Inside the splicer's cover, one part must guide two fibre clamps and hold two lamps. Heights are above the fibres, and positions are from the arc, with x along the fibres.

- The cover offers two posts at x ±13, ending 13.2 up, for 2.2 mm tapping screws from below.
- The clamps are 4 mm ceramic pins at x ±4.5 with 6 mm heads. A spring above presses each down with 0.5 N. With the cover shut, the head's underside is 14 up; with it open, the pin may drop 0.8 and must stay captive.
- The lamps are 3 mm LEDs with 3.8 mm flanges. They aim at the arc at 45 degrees, from front and rear.

Nothing may come lower than 4 above the fibres. The arc burns just below. 1,200 a year.

Glass-filled PPS suits a part this close to an arc: it is stiff and doesn't soften. It is moulded, with the clamp bores along the draw.

A plate of 33 x 10, 2.2 thick, lies against the posts, with its top 13.2 up. That top is also the stop for the clamps. Their heads float 0.8 above it when the cover is shut and land on it when it opens.

Each clamp runs in a 4.2 bore. A boss below the plate makes the guide 8.2 long, so the 0.2 of play lets the pin tilt by only about 1.4 degrees. The bosses end 5 above the fibres.

From the middle, an 8 wide wing slopes down at 45 degrees to front and rear, square to each lamp's aim. The 3.1 holes for the lamps lie across the draw, so they are drilled in a jig after moulding. The flanges seat on the wings 14.7 from the arc.

CAD program (CadQuery, mm):

```python
"""Clamp carrier. The fibres run along x at z = 131, and the arc burns at x = y = 0."""

from math import cos, radians, sin
import cadquery as cq

WALL, DRAFT = 2.2, 0.6
SIDES = (1, -1)
FIBRE_Z = 131
CARRIER_Z, CARRIER_SCREWS = 142, [(s * 13, 0) for s in SIDES]
CARRIER_TOP = CARRIER_Z + WALL
PAD_X = 4.5
PAD_D = 4
LAMP_D = 3.1
LAMP_REACH = 14.7
VIEW = 45


def whole(half):
    """An outline from its right half."""
    return [*half, *((-x, y) for x, y in reversed(half))]


def carrier_roof(inset):
    """Half of the carrier's section, so far under its top: flat in the middle, square to the lamp outside."""
    reach = (LAMP_REACH - inset) / cos(radians(VIEW))
    tip = 13 - inset * sin(radians(VIEW))
    return [(tip, FIBRE_Z + reach - tip), (FIBRE_Z + reach - CARRIER_TOP + inset, CARRIER_TOP - inset)]


pads = [(s * PAD_X, 0) for s in SIDES]

roof = (
    cq.Workplane("YZ")
    .polyline(whole(carrier_roof(0)) + whole(carrier_roof(WALL))[::-1])
    .close()
    .extrude(4, both=True)
)
plate = (
    cq.Workplane("XY", origin=(0, 0, CARRIER_Z))
    .rect(33, 10)
    .extrude(WALL)
    .edges("|Z")
    .fillet(3)
)
bosses = (
    cq.Workplane(cq.Plane(origin=(0, 0, CARRIER_Z), xDir=(1, 0, 0), normal=(0, 0, -1)))
    .pushPoints(pads)
    .circle((PAD_D + 3) / 2)
    .extrude(6, taper=DRAFT)
)

carrier = (
    roof.union(plate)
    .union(bosses)
    .copyWorkplane(cq.Workplane("XY", origin=(0, 0, CARRIER_TOP)))
    .pushPoints(pads)
    .hole(PAD_D + 0.2)
    .copyWorkplane(cq.Workplane("XY", origin=(0, 0, CARRIER_TOP)))
    .pushPoints(CARRIER_SCREWS)
    .hole(2.4)
)

for s in SIDES:
    way = cq.Vector(0, s * sin(radians(VIEW)), cos(radians(VIEW)))
    place = cq.Plane(origin=cq.Vector(0, 0, FIBRE_Z) + way * LAMP_REACH, xDir=(1, 0, 0), normal=way)
    carrier = carrier.cut(cq.Workplane(place).circle(LAMP_D / 2).extrude(3, both=True))

result = carrier
```
